A roller-lever limit switch senses the turning head of a greenhouse fogger, and something has to hold it out from the base. The switch's back must stand 124 in front of a flat vertical panel, 160 high. M4 threaded inserts behind the panel sit 10 either side of the centreline, at 12.5 and 147.5 above its lower edge. The switch takes two M4 screws from behind: one 9 left of centre at height 57, one 9 right at height 93, seen from the front. The lever is pushed sideways, along the panel, by a few newtons from either direction. It hangs in wet, chemical-laden air; 100 are wanted yearly.

The push comes sideways, so I want the material wide in that direction. A strap of 40 × 3 flat bar in 304, bent to a hat, puts its 40 mm width along the panel. Two arms, 106 apart over their outsides, join the crown to the feet. A single arm would leave the switch free to nod.

The crown's outer face stands 124 from the panel. The feet turn outwards and span 156, within the panel's 160, and their four screws stay in reach of a key from the front. The open sides of the hat let a key reach the two switch screws from behind.

Bends in bar wander a little, so all six 4.5 mm holes are drilled afterwards in a jig. That keeps the switch square to the lever's path without slots or shims.

The model, in OpenSCAD:

```openscad
/*
Switch bracket. A hat of strap that holds the switch out in front of the panel.

The origin lies on the panel's front face, on the centreline and at mid-height, 80 above the lower edge; -y points to the front.
*/

$fn = 96;
eps = 0.01;

SIDES = [-1, 1];
CLEAR_4 = 4.5;  // ISO 273 medium
BASE_H = 160;
BAR = 25;
BAR_Z = [BAR / 2, BASE_H - BAR / 2];
STRAP_W = 40;
STRAP_T = 3;
STRAP_H = 106;
STRAP_FEET = 156;
STRAP_OUT = 124;
STRAP_SCREW_X = 10;
SWITCH_Z = 47;
SWITCH_SCREWS = [[-9, 10], [9, 46]];  // across and up the switch's back

// The middle line of the strap; inside radii are one thickness.
foot = -STRAP_T / 2;
crown = STRAP_T / 2 - STRAP_OUT;
arm = (STRAP_H - STRAP_T) / 2;
end = STRAP_FEET / 2;
bend_r = 1.5 * STRAP_T;

// Centre, first and last angle, and whether the back skin is outside (1) or inside (-1) the bend.
BENDS = [
    [[foot - bend_r, arm + bend_r], 0, -90, 1],
    [[crown + bend_r, arm - bend_r], 90, 180, -1],
    [[crown + bend_r, bend_r - arm], 180, 270, -1],
    [[foot - bend_r, -arm - bend_r], 90, 0, 1]
];

function arc(c, r, from, to, steps = $fn / 4) =
    [for (i = [0 : steps]) let (a = from + (to - from) * i / steps)
        c + r * [cos(a), sin(a)]];

// One skin of the strap, from the upper foot to the lower: back (1) or front (-1).
function skin(side) = concat(
    [[foot + side * STRAP_T / 2, end]],
    [for (b = BENDS)
        each arc(b[0], bend_r + side * b[3] * STRAP_T / 2, b[1], b[2])],
    [[foot + side * STRAP_T / 2, -end]]
);

function reversed(points) = [for (i = [len(points) - 1 : -1 : 0]) points[i]];

// The section of the bent strap, y across and z up.
module folded() {
    polygon(concat(skin(1), reversed(skin(-1))));
}

// A screw hole through the strap, from its back face at y.
module hole(x, y, z, d) {
    translate([x, y + eps, z])
        rotate([90, 0, 0])
            cylinder(d = d, h = STRAP_T + 2 * eps);
}

module strap_holes() {
    for (side = SIDES, z = BAR_Z)
        hole(side * STRAP_SCREW_X, 0, z - BASE_H / 2, CLEAR_4);
    for (s = SWITCH_SCREWS)
        hole(s[0], STRAP_T - STRAP_OUT, SWITCH_Z + s[1] - BASE_H / 2, CLEAR_4);
}

module bracket() {
    difference() {
        rotate([90, 0, 90])
            linear_extrude(height = STRAP_W, center = true)
                folded();
        strap_holes();
    }
}

bracket();
```
